- Job: the tray under a benchtop instrument. It carries the feet and lets cooling air in at the front.
- Datum: middle of the footprint, on the bench; y to the rear, z up.
- Above it: a flat steel floor 1.5 mm thick, underside at z = 27, x ±150, y −135 to 145, and forward to −143 within x ±45. It has 3.4 mm holes at (±120, −110) and (±135, 105).
- Air goes up through slots in that floor, 15 cm² in all, near y = −117.
- Below it: four rubber feet, 20 mm across and 5 mm high, at (±122, −132) and (±140, 120).
- Load: 13 kg of instrument plus 150 N leaned on top, about 280 N.
- Room: behind a front skin whose inner face is at y = −147.5 and whose bowed lower edge is at z = 21 in the middle and 26 at the sides; ahead of y = 31, between side skins that begin at x = ±151.4; behind that, no wider than the rear housing, x ±157.
- Mains parts lie above. Wiped with ethanol.
- 1,000 a year.

The tray must carry 280 N and breathe through its front, close to mains parts. A flame-retardant PC-ABS moulding does this in one piece.

- **Shape:** an open tray 22 mm high, with walls and floor of 2.5 mm and 1 degree of draft. The feet sit on its underside at z = 5. It is 272 mm wide in front and steps out to 312 mm at the rear, where the outer feet stand.
- **Load path:** the steel floor rests on the narrow part's side walls, on the rear wall and on four 6 mm bosses under its holes. The bosses are cored for 2.9 mm tapping screws put in from above.
- **Air:** 39 slots of 4 x 17 mm give 26 cm². The front skin hangs over their upper ends and leaves about 22 cm² clear, still more than the 15 cm² above them, so the plinth is not the narrowest place. Webs of 2.8 mm remain between them. The slots need a slide in the mould, as they face forward while the tray opens upward.

CAD program (CadQuery, mm):

```python
"""Plinth."""

from math import radians, tan
import cadquery as cq

SHELL_BACK = 31
WALL = 2.5
GAP = 0.4
INSIDE_R = 1  # behind edges that are sharp outside
FOOT_H = 5
PLINTH_HALF, PLINTH_FRONT, PLINTH_BACK, SLOT_PITCH, SLOTS = 136, -146, 136, 6.8, 39
TOWER_HALF = 157
PAN = 27
SCREWS = [(s * x, y) for s in (1, -1) for x, y in ((120, -110), (135, 105))]


def both(*half):
    """A symmetric outline from its right half."""
    return [*half, *[(-x, y) for x, y in reversed(half)]]


def boss(length, draft=0.6):
    """A cored boss for a screw, from its top at the origin down into the wall."""
    lean = length * tan(radians(draft))
    return (
        cq.Workplane("XZ")
        .polyline([(1.2, 0), (3, 0), (3 + lean, -length), (1.2 - lean, -length)])
        .close()
        .revolve(360, (0, 0), (0, 1))
    )


def plinth_body(inset=0):
    narrow, wide, step = PLINTH_HALF - inset, TOWER_HALF - 1 - inset, SHELL_BACK + GAP + inset
    corners = both((narrow, PLINTH_FRONT + inset), (narrow, step), (wide, step), (wide, PLINTH_BACK - inset))
    outline = cq.Sketch().polygon([*corners, corners[0]]).vertices().fillet(2)
    body = (
        cq.Workplane("XY", origin=(0, 0, PAN))
        .placeSketch(outline)
        .extrude(FOOT_H + inset - PAN, taper=1)
    )
    if inset:
        body = body.faces("<Z").edges().fillet(INSIDE_R)
    return body


slots = (
    cq.Sketch()
    .rarray(SLOT_PITCH, 1, SLOTS, 1)
    .rect(4, 17)
    .reset()
    .vertices()
    .fillet(1)
)
slot_cutter = (
    cq.Workplane("XZ", origin=(0, PLINTH_FRONT, (FOOT_H + PAN) / 2 + 0.5))
    .placeSketch(slots)
    .extrude(-4)
)

plinth = plinth_body().cut(plinth_body(WALL)).cut(slot_cutter)
screw_boss = boss(PAN - FOOT_H - WALL / 2)
for x, y in SCREWS:
    plinth = plinth.union(screw_boss.translate((x, y, PAN)))

result = plinth
```
